An air pressure sensor on a quadcopter's circuit board measures height, and gusts from the rotors would disturb it; this part calms the air at its port without sealing it. It sits on the sensor, centred under a plastic tube of 4.8 mm outer and 2.8 mm inner diameter that ends 3 mm above the board and carries the part when the shell is lifted off. The air is dry, there is no load, and 200,000 are needed a year.

The port has to breathe slowly, which open-cell foam allows and a solid seal would not. A block 5 × 5 mm just covers the tube's 4.8 mm end, and 3 mm of thickness fills the gap without squeezing the cells shut.

Adhesive goes on the tube's side only, so the face on the sensor stays bare and the port open. The foam then lifts away with the shell.

The block is cut from strip on a steel-rule die. Its corners have a radius of 1 mm, and no other shaping is needed.

The part in OpenSCAD (millimetres):

```openscad
// Barometer foam.

$fn = 96;

FOAM_SIZE = [5, 5, 3];
FOAM_CORNER = 1;

linear_extrude(FOAM_SIZE[2])
    offset(r = FOAM_CORNER)
        square([FOAM_SIZE[0] - 2 * FOAM_CORNER, FOAM_SIZE[1] - 2 * FOAM_CORNER], center = true);
```
